A robot vacuum looks for walls with an infrared emitter and receiver that sit inside its bumper, and this part closes the opening they look through. The bumper's wall is 2.2 mm thick and part of a cone, 163.5 mm in radius at its lower edge and 0.021 mm smaller for each millimetre of height. The opening is an upright slot with round ends, 17 × 36 mm, cut straight through sideways; its centre is 27 mm above the lower edge and 60.5 mm ahead of the body's vertical axis. Seen from the side, the emitter and the receiver look out 13 mm apart, about 4 mm below the slot's top edge. Nothing may stand proud outside, so that furniture does not catch, and the electronics should not be seen. It meets knocks, dust and damp cloths, and 60,000 are needed a year.

The part must pass infrared light, hide what is behind it and take knocks, so I mould it in dark PC that lets infrared through.

I ask the bumper's designer for a slot of 24 × 41 mm in place of 17 × 36 mm, with the lower end left where it is and the top 5 mm higher. The pane is drawn for that slot and fills it with 0.15 mm of clearance all round, and its face follows the bumper's cone, so nothing stands proud. A flange 1.2 mm thick reaches 2 mm past the slot behind the wall. It gives the adhesive a face about 2 mm wide all round, which has to hold the pane against a knock from outside.

The border keeps the wall's full 2.2 mm, and with the flange behind it is 3.4 mm thick. Inside it the outer face lies 0.7 mm deeper, so that flat furniture rubs on the border, and 1.5 mm of dark plastic is left for the light to cross. The beams set the slot's size. With a slot of 17 × 36 mm they would miss this recess: 4 mm below that slot's top it would be under 10 mm wide, and they are 13 mm apart. Their middles would cross the border, where furniture scratches it, and the bumper's wall would cut off part of each. With 24 × 41 mm the recess is almost 19 mm wide at that height and takes in both beams. The mould parts in the middle of the flange and the gate is at the flange's top edge, so its mark is hidden behind the bumper.

The part in CadQuery (millimetres):

```python
"""Right window; the left one is its mirror image.

z is the body's vertical axis and runs downward from the robot's top, so that the bumper's lower edge is at z = 78; -y is forward, +x is the robot's right.
"""

import cadquery as cq

THIN = 2.2
BODY_R = 163.5
TOP = 18
BUMPER_Z = 78
BUMPER_LEAN = 0.021
EYE, EYE_Y, EYE_Z = (24, 41), -60.5, 48.5  # side windows, and the bumper's slots for them; wide enough for two beams 13 apart at z = 37


def bumper_cone(inset):
    r, high = BODY_R - inset, BUMPER_Z - TOP
    cone = cq.Solid.makeCone(r - BUMPER_LEAN * high, r, high, cq.Vector(0, 0, TOP), cq.Vector(0, 0, 1))
    return cq.Workplane(obj=cone)


def eye(grow=0):
    return (
        cq.Workplane("YZ", origin=(135, EYE_Y, EYE_Z))
        .slot2D(EYE[1] + 2 * grow, EYE[0] + 2 * grow, 90)
        .extrude(35)
    )


def pane(opening):
    """A window flush in the bumper, with a flange behind the wall."""
    glass = opening(-0.15).intersect(bumper_cone(0)).cut(bumper_cone(THIN))
    flange = opening(2).intersect(bumper_cone(THIN)).cut(bumper_cone(THIN + 1.2)).cut(opening(-2))
    return glass.union(flange)


window = pane(eye).cut(eye(-2.2).cut(bumper_cone(0.7)))

result = window
```
